At a quadcopter's tail, one part carries both radio antennas. The datum lies midway between two columns, at the underside of the upper plate; x runs rearward.

- Columns: upright, 20 mm apart, 6 mm in diameter over their top 6 mm and 5 mm below. The part goes on from above by hand, before the upper plate.
- Video antenna: 150 mm long, 11 g, leaning back at 54.5° above the horizontal. It screws onto an SMA jack (1/4-36 thread, 6.35 mm) with a hexagon 8 mm across flats behind the panel and a washer and nut in front. The jack must not turn.
- Control antenna: an 80 mm dipole, level and across the craft. Its middle is 5 mm thick for 30 mm, and its lead leaves there at right angles, through a stem 2.2 mm thick that ends 4.8 mm from the dipole's axis. Keep it low, but off the ground, which is 42 mm below the datum.
- Hard landings knock the antennas; nothing should snap.
- 3,000 a year.

Knocks decide the material: TPU bends and springs back where a stiff plastic would crack. At 3,000 a year a mould pays for itself, so the outer faces have 1° of draft and the walls stay between about 2 and 4 mm.

Two sleeves, 10 mm high with 5.8 mm bores, stretch over the 6 mm column ends and hold without screws. A 0.5 mm lead-in at the bottom of each bore starts them.

The roof is 3 mm thick and square to the antenna's axis, so the jack's washer and nut sit flat. Its hole is 6.5 mm. Under the roof, two ribs stand 8 mm apart and hold the jack's hexagon while the antenna is screwed on.

Two legs run down to closed eyes with 4.8 mm bores, which grip the dipole's 5 mm body. A notch in each eye lets the lead and its stem pass as the dipole is threaded in from the side. The eyes end about 11 mm above the ground.

The model, in CadQuery:

```python
"""Tail mount. Slides over the rear columns. Its roof carries the video antenna's jack, its legs the receiver's dipole.

The origin lies on the ground, 108 mm ahead of the columns; the brief's datum is at (108, 0, 42.15).
"""

import math
import cadquery as cq

HEAD_H = 1.65
CLAMP_T = 3
ARM_T = 7
DECK_T = 2.5
COLUMN_H = 28
Z_CLAMP = HEAD_H
Z_ARM = Z_CLAMP + CLAMP_T
Z_DECK = Z_ARM + ARM_T
Z_BAY = Z_DECK + DECK_T
Z_TOP = Z_BAY + COLUMN_H
REAR_COLUMN = (108, 10)
KNURL_D = 6
DRAFT = 1
SLEEVE_D, SLEEVE_H, SLEEVE_GRIP, SLEEVE_LEAD = 10, 10, 0.2, 0.5
TAIL_W, TAIL_FRONT, LEG_T, ROOF_T, ROOF_BACK = 26, 110, 4, 3, 6  # the roof stands square to the antenna, and runs on so far behind its axis
LEG = [(134, 17), (126.8, 15), (121, 29), (113, Z_TOP - SLEEVE_H), (TAIL_FRONT, Z_TOP - SLEEVE_H)]
ROOF_R, LEG_R = 1, 8  # rounds at the roof's back edge and in the crook of the leg
EYE, EYE_D, EYE_ANGLE, EYE_NOTCH = (130.5, 15.5), 9.5, 118, (5.2, 2.6)  # closed eyes for the dipole; a notch lets its stem and lead pass: from the middle, wide
ANTENNA_AT, ANTENNA_ANGLE = (121.5, 36.9), 54.5  # where the antenna's axis leaves the roof
SMA_HOLE = 6.5
SMA_AF = 8
SMA_HEX_H = 2
SMA_RIB = 1.8
DIPOLE_BODY_D = 5


def polar(length, degrees):
    return cq.Vector(length * math.cos(math.radians(degrees)), length * math.sin(math.radians(degrees)))


ANTENNA_WAY = (polar(1, ANTENNA_ANGLE).x, 0, polar(1, ANTENNA_ANGLE).y)
ANTENNA_PLANE = cq.Plane(origin=(ANTENNA_AT[0], 0, ANTENNA_AT[1]), xDir=(0, 1, 0), normal=ANTENNA_WAY)


def on_roof(back, up=0.0):
    """x and z of a point that lies so far behind the antenna's axis and above the roof."""
    return (cq.Vector(*ANTENNA_AT) + polar(back, ANTENNA_ANGLE - 90) + polar(up, ANTENNA_ANGLE)).toTuple()[:2]


def roof_at(z, up=0.0):
    """The point of the roof's slope at that height."""
    return on_roof((on_roof(0, up)[1] - z) / math.cos(math.radians(ANTENNA_ANGLE)), up)


def tail_room(floor=0.0):
    """The hollow under the roof and between the legs. It widens downward, for draft."""
    ceiling, lean = Z_TOP - ROOF_T, math.tan(math.radians(DRAFT))
    back = on_roof(3 * ROOF_BACK + 4, -ROOF_T)
    top, bottom = TAIL_W / 2 - LEG_T, TAIL_W / 2 - LEG_T + lean * (ceiling - floor)
    side_view = (
        cq.Workplane("XZ")
        .polyline([(TAIL_FRONT - 1, floor), (back[0], floor), back, roof_at(ceiling, -ROOF_T), (TAIL_FRONT - 1, ceiling)])
        .close()
        .extrude(TAIL_W, both=True)
    )
    end_view = (
        cq.Workplane("YZ")
        .polyline([(-bottom, floor), (bottom, floor), (top, ceiling), (-top, ceiling)])
        .close()
        .extrude(back[0] + 1)
    )
    return side_view.intersect(end_view)


sleeves = [(REAR_COLUMN[0], side * REAR_COLUMN[1], Z_TOP - SLEEVE_H) for side in (-1, 1)]
bore, eye, lean = (KNURL_D - SLEEVE_GRIP) / 2, (DIPOLE_BODY_D - SLEEVE_GRIP) / 2, math.tan(math.radians(DRAFT))

# roof and legs
corners = [(TAIL_FRONT, Z_TOP), roof_at(Z_TOP), on_roof(ROOF_BACK), *LEG]
outline = (
    cq.Sketch()
    .polygon([*corners, corners[0]])
    .vertices(cq.selectors.NearestToPointSelector((*on_roof(ROOF_BACK), 0)))
    .fillet(ROOF_R)
    .reset()
    .vertices(cq.selectors.NearestToPointSelector((*LEG[2], 0)))
    .fillet(LEG_R)
    .reset()
)
mount = cq.Workplane("XZ").placeSketch(outline).extrude(TAIL_W / 2, both=True, taper=DRAFT)
for side in (-1, 1):
    mount = mount.union(
        cq.Workplane(obj=cq.Solid.makeCone(
            EYE_D / 2, EYE_D / 2 - lean * TAIL_W / 2, TAIL_W / 2,
            pnt=cq.Vector(EYE[0], 0, EYE[1]), dir=cq.Vector(0, side, 0),
        ))
    )
mount = mount.cut(tail_room())

# sleeves
for place in sleeves:
    at, up = cq.Vector(*place), cq.Vector(0, 0, 1)
    mount = (
        mount
        .union(cq.Workplane(obj=cq.Solid.makeCone(SLEEVE_D / 2 - lean * SLEEVE_H, SLEEVE_D / 2, SLEEVE_H, pnt=at, dir=up)))
        .cut(cq.Workplane("XY", origin=place).circle(bore).extrude(SLEEVE_H))
        .cut(cq.Workplane(obj=cq.Solid.makeCone(bore + SLEEVE_LEAD, bore, SLEEVE_LEAD, pnt=at, dir=up)))
    )

# antenna jack
rib = [on_roof(-5.5, -ROOF_T), on_roof(-3, -ROOF_T - SMA_HEX_H), on_roof(3, -ROOF_T - SMA_HEX_H), on_roof(4, -ROOF_T)]
for side in (-1, 1):
    mount = mount.union(
        cq.Workplane("XZ", origin=(0, side * (SMA_AF + SMA_RIB) / 2, 0))
        .polyline(rib)
        .close()
        .extrude(SMA_RIB / 2, both=True)
    )
mount = mount.cut(cq.Workplane(ANTENNA_PLANE).circle(SMA_HOLE / 2).extrude(-ROOF_T))

# dipole eyes
notch_l = EYE_NOTCH[0] + EYE_NOTCH[1] / 2
notch_at = cq.Vector(*EYE) + polar(EYE_NOTCH[0] / 2 - EYE_NOTCH[1] / 4, EYE_ANGLE)
mount = mount.cut(
    cq.Workplane("XZ").center(*EYE).circle(eye).extrude(TAIL_W / 2, both=True)
).cut(
    cq.Workplane("XZ")
    .center(notch_at.x, notch_at.y)
    .slot2D(notch_l, EYE_NOTCH[1], EYE_ANGLE)
    .extrude(TAIL_W / 2, both=True)
)
for side in (-1, 1):
    mount = mount.cut(
        cq.Workplane(obj=cq.Solid.makeCone(
            eye + SLEEVE_LEAD, eye, SLEEVE_LEAD,
            pnt=cq.Vector(EYE[0], side * TAIL_W / 2, EYE[1]), dir=cq.Vector(0, -side, 0),
        ))
    )

result = mount
```
